In a toy robot's gearbox, the worm takes the motor's turning from an acetal pinion and passes it to the wheel's axle, spinning on a fixed steel pin 1.5 mm across. The pin's seats are set 0.1 mm toward the axle from the worm's running axis, for the teeth push the worm out by its play. From the point on that running axis level with the axle, z up toward the motor, it has room between a footstep at z = −3 and a pad at z = 7.35; the axle's acetal gear has 22 teeth of module 0.4 and 20°, 3 mm wide, with its axis square to the worm's and 6.6 mm away, and must turn once for 22 turns of the worm. The pinion has 9 teeth of the same module, shifted by 0.3, spans z = 5.3 to 8.3 at 5.52 mm from the worm's axis, runs at 4,900 rpm with 0.13 mN m at stall, and turns twice for each turn of the worm; 400,000 a year.

Both reductions fit on one moulding, which saves a press fit and keeps thread and teeth on one axis. PA6 runs well against the acetal of both neighbours, better than acetal on itself.

For 22:1 the thread has a single start. It is right-handed, 4.4 mm across at the pitch line and 5.2 mm over the crests, with four turns, about 5 mm, centred on the axle's level. Its lead angle is only 5.2°, so a push on the wheel does not turn it back. The root leaves 0.85 mm of wall round the 1.7 mm bore, which has 0.2 mm of running play on the pin.

For 2:1 the spur wheel has 18 teeth. It is 1.7 mm wide, from z = 5.5 to 7.2, and so clears the axle gear's teeth by about 1.3 mm. Each end has 0.15 mm of play.

Two slides that meet on the axis form the thread, so the piece need not be unscrewed from its mould.

CAD program (build123d, mm):

```python
"""Worm. Single-start right-hand worm and spur wheel in one, with z = 0 level with the axle. There the thread's crest looks to +y."""

import math
from build123d import *

UP = (Align.CENTER, Align.CENTER, Align.MIN)
RUN = 0.2  # on the diameter
LEAD_IN = 0.3
AXLE_Z = 9
END_PLAY = 0.15
MODULE = 0.4
PRESSURE_ANGLE, TOOTH_THINNING, THREAD_THINNING = 20, 0.04, 0.02  # the play of the journals adds 0.1 of backlash
SPUR_TEETH = 18
WORM_D, WORM_TURNS, LEAD = 4.4, 4, math.pi * MODULE
SPUR_Z = 14.5
SPUR_W = 1.7
PIN_D = 1.5
FOOTSTEP_TOP = 6


def slope(angle):
    return math.tan(math.radians(angle))


def tip_radius(teeth, shift=0):
    return MODULE * (teeth / 2 + 1 + shift / 3)


def gear_outline(teeth, shift=0):
    """Involute teeth, one of them on +x; a shifted pinion has its tips shortened."""
    pitch_r, alpha = MODULE * teeth / 2, math.radians(PRESSURE_ANGLE)
    base_r, root_r, tip_r = pitch_r * math.cos(alpha), pitch_r - MODULE * (1.25 - shift), tip_radius(teeth, shift)
    involute = lambda r: math.tan(math.acos(min(base_r / r, 1))) - math.acos(min(base_r / r, 1))
    half = lambda r: (MODULE * (math.pi / 2 + 2 * shift * math.tan(alpha)) - TOOTH_THINNING) / (2 * pitch_r) + involute(pitch_r) - involute(r)
    at = lambda r, angle: (r * math.cos(angle), r * math.sin(angle))
    radii, step, edges = (base_r, (2 * base_r + tip_r) / 3, tip_r), 2 * math.pi / teeth, []
    for k in range(teeth):
        rising, falling = ([at(r, k * step + side * half(r)) for r in (root_r, *radii)] for side in (-1, 1))
        edges += [Edge.make_line(*rising[:2]), Edge.make_three_point_arc(*rising[1:]), Edge.make_line(rising[-1], falling[-1]),
                  Edge.make_three_point_arc(*falling[:0:-1]), Edge.make_line(*falling[1::-1]), Edge.make_line(falling[0], at(root_r, (k + 1) * step - half(root_r)))]
    return Face(Wire(edges))


def bored(d, z0, z1, blind=False):
    """A bore with a lead-in at each mouth, to be cut from a hub."""
    lead = min(LEAD_IN, d / 5)
    with BuildPart() as bore:
        with BuildSketch(Plane.XZ):
            end = [(d / 2, z1)] if blind else [(d / 2, z1 - lead), (d / 2 + lead * 0.6, z1)]
            Polygon((0, z0), (d / 2 + lead * 0.6, z0), (d / 2, z0 + lead), *end, (0, z1), align=None)
        revolve(axis=Axis.Z)
    return bore.part


WORM_ROOT_R, WORM_TIP_R, WORM_SHANK_R = WORM_D / 2 - 1.25 * MODULE, WORM_D / 2 + MODULE, WORM_D / 2 - 1.4 * MODULE

half = lambda r: (LEAD / 4 - THREAD_THINNING / 2 - (r - WORM_D / 2) * slope(PRESSURE_ANGLE)) * 2 * math.pi / LEAD
at = lambda r, side: Vector(-r * math.sin(side * half(r)), r * math.cos(half(r)))
radii, start = [WORM_ROOT_R + (WORM_TIP_R - WORM_ROOT_R) * k / 6 for k in range(7)], -WORM_TURNS * LEAD / 2
section = Face(Wire([Edge.make_spline([at(r, -1) for r in radii]), Edge.make_three_point_arc(at(WORM_TIP_R, -1), (0, WORM_TIP_R), at(WORM_TIP_R, 1)),
                     Edge.make_spline([at(r, 1) for r in radii[::-1]]), Edge.make_three_point_arc(at(WORM_ROOT_R, 1), (0, -WORM_ROOT_R), at(WORM_ROOT_R, -1))]))
foot, top = FOOTSTEP_TOP + END_PLAY - AXLE_Z, SPUR_Z + SPUR_W - AXLE_Z
turn = Solid.extrude_linear_with_rotation(section, (0, 0, 0), (0, 0, LEAD), 360)
with BuildPart() as worm:
    with Locations(*[(0, 0, start + k * LEAD) for k in range(WORM_TURNS)]):
        add(turn)
    with Locations((0, 0, foot)):
        Cylinder(WORM_SHANK_R, top - foot, align=UP)
    extrude(Pos(Z=SPUR_Z - AXLE_Z) * Rot(Z=-90 + 180 / SPUR_TEETH) * gear_outline(SPUR_TEETH), SPUR_W)
    add(bored(PIN_D + RUN, foot, top), mode=Mode.SUBTRACT)

result = worm.part
```
